Design the pane that closes the window in a machine column's sheet-metal cover.

- Opening: 440 mm wide, 425 mm high, corner radius 30 mm, in flat painted sheet 2 mm thick. Datum: the opening's centre.
- The pane sits behind the sheet. No fastener may show from the front.
- Room behind: the cover is 606 mm wide inside and 48 mm deep behind its sheet.
- Load: its own weight and an occasional push by hand.
- Environment: indoors, wood dust.
- 60 a year.

With no visible fasteners, the pane has to be bonded to the back of the sheet, so it needs a margin around the opening. I give it 15 mm on every side, which makes it 470 x 455 mm. That takes a foam tape 12 mm wide, set 3 mm back from the opening's edge where it can't be seen. The tape also keeps dust out.

The pane is 4 mm acrylic. It is light enough to hang on tape and doesn't shatter like glass when someone leans on it. The outline is laser-cut from flat sheet, which needs no tool at 60 a year.

The corners have the opening's own 30 mm radius. There are no holes, so nothing starts a crack.

The model, in CadQuery:

```python
"""Window."""

import cadquery as cq

WINDOW_W = 440
WINDOW_H = 425
WINDOW_R = 30
PANE_T = 4
PANE_LAP = 15

result = (
    cq.Workplane("XY")
    .rect(WINDOW_W + 2 * PANE_LAP, WINDOW_H + 2 * PANE_LAP)
    .extrude(PANE_T)
    .edges("|Z")
    .fillet(WINDOW_R)
)
```
